- Job: turns a screw nut's travel into the closing of a prosthetic hand's thumb.
- Datum: the thumb shaft's axis, and the plane through the screw's axis, square to that shaft.
- The screw runs 20.75 mm below the thumb's axis. Its nut travels from 11.1 mm behind that axis (shut) to 2.8 mm ahead of it (open), while the thumb turns 37°.
- The nut is 9.4 mm wide. A hardened sleeve, 6 mm across and 3 mm long, stands out on each side. It is pressed on, so it slides and doesn't roll.
- On the shaft, a tolerance ring 16 × 18 × 7 mm carries the crank and slips at 18 N m.
- Along the shaft there is room from -4.1 to +3.5 mm, between a flange 20 mm across and the thumb's hub, 16 mm across. Toward the screw, the crank may be wider beyond them.
- Worst load: 18 N m, when a shut hand is forced open.
- Greased, inside a glove. 150 a year.

The nut moves in a straight line and the crank in an arc, so the sleeves need slots. Two cheeks straddle the nut, 9.6 mm apart and 2.9 mm thick, each with a 6.1 mm slot. The slots are open at the end, so the crank drops over the sleeves. The nut's travel lies mostly behind the axis, so the slots are offset by 3.95 mm to that side and stand upright at mid-travel.

With the hand shut, the sleeves sit 23.2 mm out: 18 N m puts 390 N on each cheek. Bending over 5.7 mm, on a section of 2.9 × 3.8 mm, gives 320 MPa. The prongs taper from there toward the tip.

Hardened 420 stainless bears that and resists wear by the sliding sleeves. The crank is milled from both sides, and the gap between its cheeks from their open end. Its 18 mm bore is ground after hardening, because the ring's slipping torque depends on it. The hub is 24 mm across and 7.5 mm wide, which leaves 3 mm of wall.

The part in build123d (millimetres):

```python
"""Grip crank. A hardened fork with two slotted cheeks, along y. It sits on a tolerance ring that slips at 18 N m, so that a shut hand can be forced open without current, and is pressed shut again."""

from build123d import *

GRIP_Y = 4.5
NUT_HALF = 4.7
TRUNNION_SLEEVE = (6, 3)
CRANK_R = 12
CRANK_YOKE = (10.5, 14)
CRANK_SLOT = (17.5, 25.5)
CRANK_OFFSET = -3.95
CRANK_PRONG = (4.5, 2.2)
CRANK_HUB = (0.5, 8)
CLUTCH_RING = (16, 18, 7)
SUBTRACT = Mode.SUBTRACT


def block(x, y, z, mode=Mode.ADD):
    """A box between two values on each axis."""
    return add(Solid.make_box(*(abs(b - a) for a, b in (x, y, z)), Plane((min(x), min(y), min(z)))), mode=mode)


def rod(d, at, way, length, mode=Mode.ADD):
    return add(Solid.make_cylinder(d / 2, length, Plane(Vector(at), z_dir=Vector(way))), mode=mode)


def hole(at, along, d, depth, **more):
    """A drilled hole; more: countersink or ream, as a diameter, or a flat floor. Without depth it is only the countersink."""
    return dict(at=tuple(at), along=tuple(along), d=d, depth=depth, **more)


def reamed(at, along, d, depth, **more):
    return hole(at, along, round(d - 0.2, 1), depth, ream=round(d, 2), **more)


def lead_in(d):
    return {"countersink": round(d + 0.8, 1)}


def drill(holes):
    """Cuts the holes; threads are plain, at their major diameter."""
    for h in holes:
        mouth = Plane(h["at"], z_dir=h["along"])
        if h["depth"]:
            rod(h.get("ream", h["d"]), h["at"], h["along"], h["depth"], SUBTRACT)
        if "tap" in h:
            rod(h["tap"], h["at"], h["along"], h["tap_depth"], SUBTRACT)
        if "countersink" in h:
            add(Solid.make_cone(h["countersink"] / 2 + 1, 0, h["countersink"] / 2 + 1, mouth.offset(-1)), mode=SUBTRACT)


Z = Vector(0, 0, 1)
TRUNNION_END = NUT_HALF + TRUNNION_SLEEVE[1]
CRANK_CHEEKS, CRANK_SLOT_WIDTH = (NUT_HALF + 0.1, TRUNNION_END), TRUNNION_SLEEVE[0] + 0.1
CRANK_HOLES = [reamed(Z * (CRANK_HUB[1] - GRIP_Y), -Z, CLUTCH_RING[1], 12, **lead_in(CLUTCH_RING[1]))]

root, tip = (CRANK_SLOT_WIDTH / 2 + width for width in CRANK_PRONG)
with BuildPart() as crank:
    with BuildSketch():
        Polygon(*((CRANK_OFFSET + s * half, y) for s in (-1, 1) for half, y in ((root, 0), (root, CRANK_YOKE[1]), (tip, CRANK_SLOT[1]))[::-s]), align=None)
        with Locations((CRANK_OFFSET, CRANK_SLOT[1])):
            SlotCenterToCenter(2 * (CRANK_SLOT[1] - CRANK_SLOT[0]), CRANK_SLOT_WIDTH, rotation=90, mode=SUBTRACT)
    extrude(amount=CRANK_CHEEKS[1], both=True)
    block((-20, 20), (0, CRANK_YOKE[0]), (-20, 20), SUBTRACT)
    with BuildSketch(Plane.XY.offset(CRANK_HUB[0] - GRIP_Y)):
        Circle(CRANK_R)
        with Locations((CRANK_OFFSET, 0)):
            Rectangle(2 * root, CRANK_YOKE[1], align=(Align.CENTER, Align.MIN))
        fillet([v for v in vertices() if v.X > 0 and 0 < v.Y < CRANK_R], 2.6)
    extrude(amount=CRANK_HUB[1] - CRANK_HUB[0])
    block((-20, 20), (CRANK_YOKE[1], CRANK_SLOT[1]), (-CRANK_CHEEKS[0], CRANK_CHEEKS[0]), SUBTRACT)
    drill(CRANK_HOLES)

result = crank.part
```
